Please design the foot by which a rack's top frame sits on the rack's two sides. There are four of them on each rack, 120 a year.

Take the middle of the side's 100 mm wide top beam as datum. On the beam lies a welded seat, 100 long and reaching 36 either side of the middle. It has two M10 threads, 30 either way along the beam and 18 outward. The top frame's tube, 40 wide and 80 high, runs parallel to the beam, from 32 to 72 inward. How high it stands over the seat is up to you.

Full drawers tip the rack's sides inward, so each foot passes 3.5 kN horizontally into the frame, at the tube's mid-height. Both frames are weldments, so expect a millimetre of error.

The tube overhangs the beam's inner edge while the threads lie on the outer half, so the foot is a plate that bridges the two. It runs from the tube's inner face to the seat's outer edge, 108 mm, and is 100 wide.

The 3.5 kN acts 40 mm above the plate, which bends it from the tube to the screws. The holes leave 76 mm of width there. In 10 mm plate that is 3,500 N x 45 mm over 1,267 mm³, about 124 MPa. A 6 mm plate would reach 330 MPa and yield in S235.

The two holes are 12 mm for M10 screws, which gives the weldments their millimetre. Flat, with two holes and 5 mm corners, it is a laser-cut part, welded under the tube.

The model, in build123d:

```python
"""Top pad."""

from build123d import *

UP = Vector(0, 0, 1)


def grid(xs, ys, zs):
    """Every point with one of these x, y and z; a single number stands for itself."""
    xs, ys, zs = (v if hasattr(v, "__iter__") else [v] for v in (xs, ys, zs))
    return [Vector(x, y, z) for x in xs for y in ys for z in zs]


def pair(half, middle=0):
    return middle - half, middle + half


CLEAR = {4: 4.5, 5: 5.5, 6: 6.6, 8: 9, 10: 11, 12: 13.5, 16: 18}  # ISO 273 medium, but for M16, which has 17.5 there
RACK_HALF = 1755
UPRIGHT = 100
UPRIGHT_Y = RACK_HALF - UPRIGHT / 2
BRACE_PLATE_T = 10
SEAT_T = 12
BRACE_L = 2 * (RACK_HALF - UPRIGHT - SEAT_T - BRACE_PLATE_T)
TOP_PAD_T = 10
TOP_PAD_SCREWS = grid(pair(30), 18, 0)


def facing(point, way, x_dir=None):
    """The place at a point whose z axis looks that way."""
    return Plane(origin=point, x_dir=x_dir, z_dir=way).location


def boss(points, way, d, length, mode=Mode.ADD):
    with Locations(*[facing(p, way) for p in points]):
        Cylinder(d / 2, length, align=(Align.CENTER, Align.CENTER, Align.MIN), mode=mode)


def drill(points, way, d, depth):
    boss(points, way, d, depth, Mode.SUBTRACT)


def outline(corners):
    """A polygon; a corner (x, y, r) is rounded."""
    with BuildSketch() as sketch:
        with BuildLine():
            Polyline(*[c[:2] for c in corners], close=True)
        make_face()
        for radius in {c[2] for c in corners if len(c) > 2}:
            spots = [Vector(c[:2]) for c in corners if c[2:] == (radius,)]
            fillet([v for v in sketch.vertices() if any((Vector(v) - s).length < 0.001 for s in spots)], radius)
    return sketch.sketch


def rectangle(xs, ys, r=None):
    return [(x, y, r) if r else (x, y) for x, y in ((xs[0], ys[0]), (xs[1], ys[0]), (xs[1], ys[1]), (xs[0], ys[1]))]


def prism(corners, length, plane=Plane.XY, voids=(), mode=Mode.ADD):
    with BuildSketch(plane) as section:
        add(outline(corners))
        for void in voids:
            add(outline(void), mode=Mode.SUBTRACT)
    extrude(section.sketch, length, dir=plane.z_dir, mode=mode)


with BuildPart() as pad:
    prism(rectangle(pair(UPRIGHT / 2), (BRACE_L / 2 - UPRIGHT_Y, UPRIGHT / 2 - 14), 5), TOP_PAD_T)
    drill(TOP_PAD_SCREWS, UP, CLEAR[10] + 1, TOP_PAD_T)

result = pad.part
```
